In a servo's gear train, one wheel has to turn round a fixed post and drive a pinion above that post. Heights are in mm from the underside of the wheel's teeth.

- It is driven at 40:9 by a pinion of 9 teeth, module 0.3, 20 degrees, shift +0.5, at 7.35 centres. That pinion ends at height 1.25.
- The post is on the wheel's axis: 5.65 across at height 0, 3.4 across from height 1.65, top at 3.6.
- The wheel carries a second 9-tooth pinion of the same module, angle and shift, with 0.012 mm taken off each tooth for backlash. It runs on a pin in the post and starts at height 3.6. Its lower teeth are turned down to 3 mm across for 1.65.
- Above height 1.25 another gear limits the room to 9.1 across. At 5.5 a further wheel passes over.
- Torque is 0.06 N m when stalled. Speed is up to 1,150 rpm, greased.
- 50,000 a year.

The teeth must lie low and the pinion high, with a post between, so the wheel becomes a bell. Its 6.1 mm bore clears the post by 0.22 mm a side at the mouth. Its 7.8 mm outside leaves a 0.85 mm wall and stays inside the 9.1 mm room.

The teeth round the mouth are 1 mm wide: 40 of them, with a shift of -0.5 to keep the centres at 7.35 mm. They carry only 0.06 / 0.006 = 10 N.

The roof of the bell is 1.65 mm thick, the full length of the turned-down teeth. It is broached to their shape, 0.01 mm tight, so the teeth carry the torque and the press only holds the pinion in place. A countersink centres the pinion while its teeth find their gaps.

The bell is turned from both ends out of tempered 42CrMo4 bar, then broached and hobbed.

CAD program (CadQuery, mm):

```python
"""Wheel 2. A bell that covers the post, with the teeth round its mouth.

It is drawn from the underside of its teeth. DECK_TOP and HOOD_TOP, the top of the post, are heights in the servo's case, where that underside lies at WHEEL_2_Z.
"""

import math
import cadquery as cq


class Gear:
    def __init__(self, module, teeth, shift, topped, thinned):
        self.module = module
        self.teeth = teeth
        self.shift = shift
        self.topped = topped
        self.thinned = thinned


DECK_TOP = 18  # the floor under the gear train
LEAD_IN = 0.3
FIT = 0.05  # the countersink's cone runs so far past the pilot hole and the stub, in radius
PRESSURE_ANGLE = 20
WHEEL_2 = Gear(0.3, 40, -0.5, 0, 0.07)
PINION_2 = Gear(0.3, 9, 0.5, 0.1, 0.04)
ROOT_FILLET = 0.35  # modules
FACE_1 = 0.8
FACE_2 = 1
FACE_4 = 4
GEAR_GAP = 0.25  # between wheels that pass over each other
WHEEL_1_GAP = 0.35  # between wheel 1, the next wheel below, and this one
THRUST_H = 0.25  # lifts wheel 1 off the floor
STUB_2_D = 3
PILOT_2_D = 2.5
STUB_PRESS = 0.01  # light, since the teeth carry the torque: it closes a pinion's bore by 0.004 at most
BELL_D = 7.8  # outside of the bell
BELL_BORE = 6.1
HOOD_TOP = 23


def pitch_d(gear):
    return gear.module * gear.teeth


def tip_d(gear):
    return gear.module * (gear.teeth + 2 + 2 * gear.shift - 2 * gear.topped)


def root_d(gear):
    return gear.module * (gear.teeth - 2.5 + 2 * gear.shift)


WHEEL_1_Z = DECK_TOP + THRUST_H
WHEEL_2_Z = WHEEL_1_Z + FACE_1 + WHEEL_1_GAP
PINION_1_TOP = WHEEL_2_Z + FACE_2 + GEAR_GAP
OUTPUT_WHEEL_Z = PINION_1_TOP
OUTPUT_WHEEL_TOP = OUTPUT_WHEEL_Z + FACE_4
PINION_2_Z = HOOD_TOP


def level(z):
    return cq.Workplane("XY", origin=(0, 0, z))


def flank(gear, thinning):
    """One flank as radii and half angles, from the root fillet to the tip."""
    pressure = math.radians(PRESSURE_ANGLE)
    base, root, tip = pitch_d(gear) / 2 * math.cos(pressure), root_d(gear) / 2, tip_d(gear) / 2
    half = (math.pi / 2 + 2 * gear.shift * math.tan(pressure) - thinning / gear.module) / gear.teeth + math.tan(pressure) - pressure
    first, last = (math.sqrt(max((r / base) ** 2 - 1, 0)) for r in (root + ROOT_FILLET * gear.module, tip))
    rolls = [first + (last - first) * k / 4 for k in range(5)]
    return [(base * math.hypot(1, roll), half - roll + math.atan(roll)) for roll in rolls]


def gear_outline(gear, z, thinner=0):
    """Involute teeth, the first on +x."""
    points = flank(gear, gear.thinned * gear.module + thinner)
    root, pitch = root_d(gear) / 2, 2 * math.pi / gear.teeth
    polar = lambda r, angle: (r * math.cos(angle), r * math.sin(angle))
    (start, foot), (tip, land) = points[0], points[-1]
    toe = foot + (pitch / 2 - foot) * 2 / 3
    outline = level(z).moveTo(*polar(root, -toe))
    for middle in (k * pitch for k in range(gear.teeth)):
        rising = [polar(r, middle - angle) for r, angle in points]
        falling = [polar(r, middle + angle) for r, angle in reversed(points)]
        outline = (
            outline.bezier([polar(root, middle - foot), rising[0]], includeCurrent=True)
            .spline(rising[1:], includeCurrent=True)
            .threePointArc(polar(tip, middle), falling[0])
            .spline(falling[1:], includeCurrent=True)
            .bezier([polar(root, middle + foot), polar(root, middle + toe)], includeCurrent=True)
            .threePointArc(polar(root, middle + pitch / 2), polar(root, middle + pitch - toe))
        )
    return outline.close()


def socket(pinion, stub_d, pilot_d, z, length):
    """The broached hole of a wheel: the stub teeth of its pinion, a little tighter."""
    return (
        gear_outline(pinion, z, STUB_PRESS / 2)
        .extrude(length)
        .intersect(level(z).circle((stub_d - STUB_PRESS) / 2).extrude(length))
        .union(level(z).circle(pilot_d / 2).extrude(length))
    )


def socket_mouth(stub_d, pilot_d, z):
    """A countersink that centres the stub while its teeth find their places."""
    sink = (stub_d - pilot_d) / 2 + 2 * FIT
    cone = cq.Solid.makeCone(pilot_d / 2 - FIT, stub_d / 2 + FIT, sink, pnt=cq.Vector(0, 0, z - sink))
    return cq.Workplane(obj=cone)


height, depth = OUTPUT_WHEEL_TOP - WHEEL_2_Z, PINION_2_Z - WHEEL_2_Z
bell = level(0).circle(BELL_D / 2).extrude(height).faces(">Z").edges().chamfer(LEAD_IN)

result = (
    gear_outline(WHEEL_2, 0)
    .extrude(FACE_2)
    .union(bell)
    .cut(level(0).circle(BELL_BORE / 2).extrude(depth))
    .cut(socket(PINION_2, STUB_2_D, PILOT_2_D, depth, height - depth))
    .cut(socket_mouth(STUB_2_D, PILOT_2_D, height))
)
```
